Sixteen cells of a 51.2 V house battery stand in two columns of eight. We need the conductor that joins the columns at their lowest cells. It carries 100 A for about an hour.

It lies on two flat aluminium pole faces, 16 mm across and 90 mm apart, each with an M6 stud 12 mm long. On top of it come a 0.8 mm ring terminal (on one stud only), 2.7 mm of washers, 14 mm across, and a 5.2 mm nut. Each stud may sit 1 mm off along the line between them, and the columns can shift slightly against each other in transport.

Earthed steel edges run 4.5 mm behind the pole faces, 21 to 23.5 mm either side of the middle. Stay 3 mm clear of them. A shrink sleeve will cover the middle 70 mm. The air inside reaches about 52 °C. We build 3,000 a year.

The bar has to carry 100 A between two studs that are neither exactly placed nor quite still. It is copper ETP, 112 x 22 x 2 mm, pierced, trimmed and formed in a progressive die, then tinned so that the contact faces don't oxidise.

The body has 22 x 2 = 44 mm², so 2.3 A/mm². Beside a slot 30.8 mm² is left, which gives 3.2 A/mm². The stud limits the thickness: 2 + 0.8 + 2.7 + 5.2 = 10.7 mm leaves 1.3 mm of thread past the nut, where a 3 mm bar would leave 0.3.

The slots are 8 x 6.6 mm, long along the bar, and take 1 mm either way at each stud. Once the nuts are tight, the raised middle takes over. It stands 4 mm off the line of the bar and bends when the columns shift, where a straight bar would pull on the poles. It rises away from the cells, so the flat ends keep their 4.5 mm to the steel.

The model, in FreeCAD:

```python
"""Bridge busbar."""

import math
import FreeCAD as App
import Part
from FreeCAD import Vector

M3, M4, M5, M6, M8 = 3, 4, 5, 6, 8
CLEAR = {M3: 3.4, M4: 4.5, M5: 5.5, M6: 6.6, M8: 9}  # clearance holes
POLE_PITCH = 110
COLUMNS = (-100, 100)
BUS_W, BUS_T, BUS_HUMP, BUS_CROWN, BUS_CORNER, BUS_SLOT = 22, 2, 4, 12, 3, 8
INNER_X = COLUMNS[1] - POLE_PITCH / 2


def folded(t, *path):
    """The face of a folded sheet in the XZ plane: the metal lies to the left of the path, and bends have t as inner radius."""
    points = [Vector(x, 0, z) for x, z in path]
    ways = [(b - a).normalize() for a, b in zip(points, points[1:])]
    lefts = [Vector(-w.z, 0, w.x) for w in ways]
    edges = [Part.LineSegment(points[k], points[k] + lefts[k] * t).toShape() for k in (0, -1)]
    for face in (0, t):
        last = points[0] + lefts[0] * face
        for corner, a, b, na, nb in zip(points[1:], ways, ways[1:], lefts, lefts[1:]):
            turn = math.atan2(a.x * b.z - a.z * b.x, a.dot(b))
            radius = 2 * t if turn > 0 else -t
            centre = corner - a * (radius * math.tan(turn / 2)) + na * radius
            start, middle, end = [centre - n * (radius - face) for n in (na, (na + nb).normalize(), nb)]
            edges.append(Part.LineSegment(last, start).toShape())
            edges.append(Part.Arc(start, middle, end).toShape())
            last = end
        edges.append(Part.LineSegment(last, points[-1] + lefts[-1] * face).toShape())
    return Part.Face(Part.Wire(Part.sortEdges(edges)[0]))


def humped(length):
    """The side view of a busbar; the raised middle gives as the columns shift."""
    end, crown = length / 2, BUS_CROWN / 2
    return folded(BUS_T, (-end, 0), (-crown - BUS_HUMP, 0), (-crown, BUS_HUMP), (crown, BUS_HUMP), (crown + BUS_HUMP, 0), (end, 0))


def slot(x, length, width, height):
    """A slot along X, centred on x, that stands on the XY plane."""
    r = width / 2
    s = length / 2 - r
    a, b = Vector(x - s, -r, 0), Vector(x + s, -r, 0)
    c, d = Vector(x + s, r, 0), Vector(x - s, r, 0)
    outline = Part.Wire([
        Part.LineSegment(a, b).toShape(),
        Part.Arc(b, Vector(x + s + r, 0, 0), c).toShape(),
        Part.LineSegment(c, d).toShape(),
        Part.Arc(d, Vector(x - s - r, 0, 0), a).toShape(),
    ])
    return Part.Face(outline).extrude(Vector(0, 0, height))


pitch = 2 * INNER_X
length = pitch + BUS_W

bar = humped(length).translated(Vector(0, -BUS_W / 2, 0)).extrude(Vector(0, BUS_W, 0))
corners = [
    e for e in bar.Edges
    if abs(abs(e.CenterOfMass.x) - length / 2) < 1e-4
    and abs(abs(e.CenterOfMass.y) - BUS_W / 2) < 1e-4
]
bar = bar.makeFillet(BUS_CORNER, corners)
for x in (-pitch / 2, pitch / 2):
    bar = bar.cut(slot(x, BUS_SLOT, CLEAR[M6], BUS_T))

result = bar
Part.show(result)
```
